- Seat for the check ball inside a glue pump's moving piston; it also closes the ball's cage.
- Datum: the piston's lower face, on its axis; up is into the piston.
- Piston: M10 x 1 thread 12 mm deep, then a 9 mm cage to 16.5 mm with a 118° cone above it.
- Ball: 7 mm. A 5 mm cross hole cuts into the cone, and its edge stops the ball when the ball's centre is at 15.2 mm. The ball must lift between 2 and 3.5 mm.
- Below: a foot valve comes within 6 mm of the datum at the end of the stroke. The bore round the piston is 18 mm.
- Flow: up to 12.7 cm³/s of molten glue.
- Pressure difference up to 70 bar when the ball is shut, pushing downward; 180 to 220 °C.
- 300 pieces yearly.

The ball's lift sets the length. With a 5 mm bore, a 7 mm ball sits with its centre 2.45 mm above the edge. A 10 mm threaded stem puts that centre at 12.45 mm, so the ball lifts about 2.8 mm before the cage stops it.

The 5 mm bore passes the full flow at about 0.65 m/s and leaves a sharp edge for the ball to close on.

It is turned from 12 mm hexagon bar in 303 stainless, drilled, parted off and faced. The hexagon head is only 3 mm high, half the space above the foot valve, and its corners stay well inside the 18 mm bore.

At 70 bar the pressure pushes the seat out with 78.5 mm² x 7 MPa = 550 N. A little over 7 mm of full thread carries that at about 5 MPa.

The part in FreeCAD (millimetres):

```python
"""Piston seat."""

import math
import FreeCAD as App
import Part
from FreeCAD import Vector

UP = Vector(0, 0, 1)
PISTON_BORE = 5
SEAT_L = 10


def hexagon(flats, length, at=(0, 0, 0)):
    r = flats / 2 / math.cos(math.radians(30))
    corners = [Vector(*at) + Vector(r * math.cos(math.radians(a)), r * math.sin(math.radians(a)), 0) for a in range(0, 360, 60)]
    return Part.Face(Part.makePolygon(corners + corners[:1])).extrude(UP * length)


def turn(profile):
    """Revolves a profile of (diameter, z) about Z."""
    points = [(0, profile[0][1])] + [(d / 2, z) for d, z in profile] + [(0, profile[-1][1])]
    # the seam lies at the middle of a flat
    outline = [Vector(0, r, z) for r, z in points]
    return Part.Face(Part.makePolygon(outline + outline[:1])).revolve(Vector(0, 0, 0), UP, 360)


def thread_end(d, pitch, tip, shoulder):
    """The profile of a threaded end, from its chamfered tip over the relief to the shoulder."""
    way, root, relief = math.copysign(1, shoulder - tip), round(d - 1.4 * pitch, 1), 2 if pitch <= 1 else 2.5
    return [(root, tip), (d, tip + way * (d - root) / 2), (d, shoulder - way * relief), (root, shoulder - way * relief), (root, shoulder)]


FINE_10 = (10, 1)
SEAT_PROFILE = [(11, -3), (15, -2), (15, -0.8), (12, 0), *thread_end(*FINE_10, SEAT_L, 0)[::-1]]
profile = SEAT_PROFILE
flats = 12  # bar, across flats

part = turn(profile)
part = part.common(hexagon(flats, profile[-1][1] - profile[0][1], (0, 0, profile[0][1])))
part = part.cut(Part.makeCylinder(PISTON_BORE / 2, SEAT_L + 3, Vector(0, 0, -3)))

result = part
Part.show(result)
```
